Each sliding tube of a telescopic boom needs a low-friction guide on its two lower chamfers, near the tail.

Measured from the chamfer's outer face and the middle of the guide's place:

- The gap to the surrounding tube is 6 mm. A 1 mm shim fills part of it; thicker or thinner shims take up weld scatter.
- Two plastic pins, 9.7 mm in diameter, are pushed through last from inside the tube. They stand 5 mm out of the chamfer, 45 mm either side of the middle.
- It must go in from the tail after the tube is home, as it cannot pass the guides at the mouth.
- The tube slides 700 mm at 60 mm/s. The load ahead presses the tail upward, so this guide takes only rebound.
- Dust and damp; no regular greasing.
- 240 a year.

Acetal slides on painted steel without grease and does not swell much when damp. At 240 a year, milling from sheet is cheaper than a mould.

The thickness follows from the gap: 6 mm less the 1 mm shim and 0.3 mm of play leaves 4.7 mm. The strip is 140 mm long and 18 mm wide, narrow enough to be pushed along the chamfer from the tail.

Two 10 mm holes at 90 mm spacing take the pins. With the shim below, the pins reach 4 mm into the pad and end 0.7 mm under its sliding face, so the pad can wear by that much before they touch. A thinner shim takes as much off that margin as it is thinner, and under 0.3 mm of shim the pins would stand proud of the pad. So with a thinner shim the pins' tips must be cut shorter by the same amount before they go in. The pad has no spigots of its own, because it has to slide in flat before the pins are pushed through from inside the tube.

The model, in build123d:

```python
"""Bottom wear pad. It cannot pass the front pad, so it slides in at the tail once its stage is home. z = 0 is its underside, which lies on the shim, 1 mm out from the chamfer's face."""

import math
from collections import namedtuple
from build123d import *

Around = namedtuple("Around", "x y r")
SHIM_T = 1
Section = namedtuple("Section", "front rear bottom top half chamfer screws")
OUTER = Section(-1040, 205, 89, 253, 69, 32, ((-1003, 203), (-1012, 152)))
FIRST = Section(-1125, 200, 100, 244, 59, 28, ((-1090, 200), (-1080, 158)))
SHELL_T = 6
PAD_L = 140
PAD_W = 18
PAD_SPIGOT = 10
PAD_SPIGOT_XS = (-45, 45)
PAD_PLAY = 0.3
CHAMFER_GAP = round((OUTER.half - FIRST.half + FIRST.bottom - OUTER.bottom + FIRST.chamfer - OUTER.chamfer) * math.sqrt(0.5) - SHELL_T, 1)


def outline(*corners):
    """A face from corners, rounded corners and round ends."""
    if sum(a[0] * b[1] - a[1] * b[0] for a, b in zip(corners, corners[1:] + corners[:1])) < 0:
        corners = corners[::-1]
    centres = [Vector(c[0], c[1]) for c in corners]
    radii = [c.r if isinstance(c, Around) else 0 for c in corners]
    runs = []
    for k in range(len(corners)):
        a, b, n = centres[k - 1], centres[k], centres[k] - centres[k - 1]
        way = n.normalized().rotate(Axis.Z, math.degrees(math.asin((radii[k] - radii[k - 1]) / n.length)) * -1)
        out = Vector(way.Y, -way.X)
        runs.append([a + out * radii[k - 1], b + out * radii[k], way])
    arcs = []
    for k, corner in enumerate(corners):
        before, after = runs[k], runs[(k + 1) % len(runs)]
        if len(corner) == 3 and not radii[k]:
            back = corner[2] * math.tan(math.radians(before[2].get_angle(after[2])) / 2)
            before[1], after[0] = before[1] - before[2] * back, after[0] + after[2] * back
        arcs.append(Edge.make_tangent_arc(before[1], before[2], after[0]) if len(corner) == 3 else None)
    return Face(Wire([edge for run, arc in zip(runs, arcs) for edge in (Edge.make_line(run[0], run[1]), arc) if edge]))


def oblong(x0, x1, y0, y1, r=0):
    return outline(*[(x, y, r) if r else (x, y) for x, y in ((x0, y0), (x1, y0), (x1, y1), (x0, y1))])


def block(x0, x1, y0, y1, z0, z1, r=0, mode=Mode.ADD):
    extrude(Plane.XY.offset(z0) * oblong(x0, x1, y0, y1, r), z1 - z0, mode=mode)


def holes(d, *points):
    with Locations(*points):
        Hole(d / 2)


t = CHAMFER_GAP - SHIM_T - PAD_PLAY

with BuildPart() as part:
    block(-PAD_L / 2, PAD_L / 2, -PAD_W / 2, PAD_W / 2, 0, t)
    holes(PAD_SPIGOT, *[(x, 0) for x in PAD_SPIGOT_XS])

result = part.part
```
